Please design the seal between a flat steel lid, 170 × 80 mm, and the moulded plastic rim of an oil tank. It keeps splashes in and dust out; the oil stands about 24 mm lower.

Datum is the lid's centre, x along its length. The tank's mouth is 151 × 70 mm with 14 mm corners. M4 screws pass at (±79, ±34) and (10, ±34); round the middle pair the rim comes in as lugs of 7.5 mm radius. Their threads sit in plastic, so the squeeze must be light. The rim is not perfectly flat.

Two round flanges bear directly on the lid and must stay clear: 29 mm across at (−60, −16) and 39 mm at (−25, −12). A nut with 17 mm flats sits under the lid at (−46, 16). Mineral oil, −5 to 40 °C, 1,500 a year.

The seal faces splashes and an uneven rim, with little screw force. Nitrile-bonded cork, 2 mm thick, follows such a rim when squeezed by only 15%, or 0.3 mm. A steel-rule die cuts it flat in one stroke, which suits 1,500 a year.

The outline follows the lid at 170 × 80 mm, with 6 mm corners. A 148 × 56 mm window leaves 12 mm along the sides and clears the 17 mm nut. It overlaps the tank's mouth, so about 5 mm of the long sides rests on the rim.

Round reliefs of 16 and 20 mm radius clear the two flanges by 1.5 and 0.5 mm. They narrow the side to 8 mm, still wide enough to handle without tearing. A third relief, 25 mm in radius at (53, 0), leaves 7 mm at that end. The screw holes are 5 mm, loose on M4.

The model, in build123d:

```python
"""Gasket."""

from build123d import *

LID_L = 170
LID_W = 80
SCREWS = [(x, y) for x in (-79, 10, 79) for y in (-34, 34)]  # the offset middle pair lets the lid on one way only
SCREW_HOLE = 5
PUMP_AT = (-25, -12)
NECK_AT = (-60, -16)
GASKET_T, GASKET_R, WINDOW = 2, 6, (148, 56, 4)
GASKET_RELIEFS = [(NECK_AT, 16), (PUMP_AT, 20), ((53, 0), 25)]

with BuildPart() as gasket:
    with BuildSketch():
        RectangleRounded(LID_L, LID_W, GASKET_R)
        RectangleRounded(*WINDOW, mode=Mode.SUBTRACT)
        for spot, r in GASKET_RELIEFS:
            with Locations(spot):
                Circle(r, mode=Mode.SUBTRACT)
        with Locations(SCREWS):
            Circle(SCREW_HOLE / 2, mode=Mode.SUBTRACT)
    extrude(amount=GASKET_T)

result = gasket.part
```
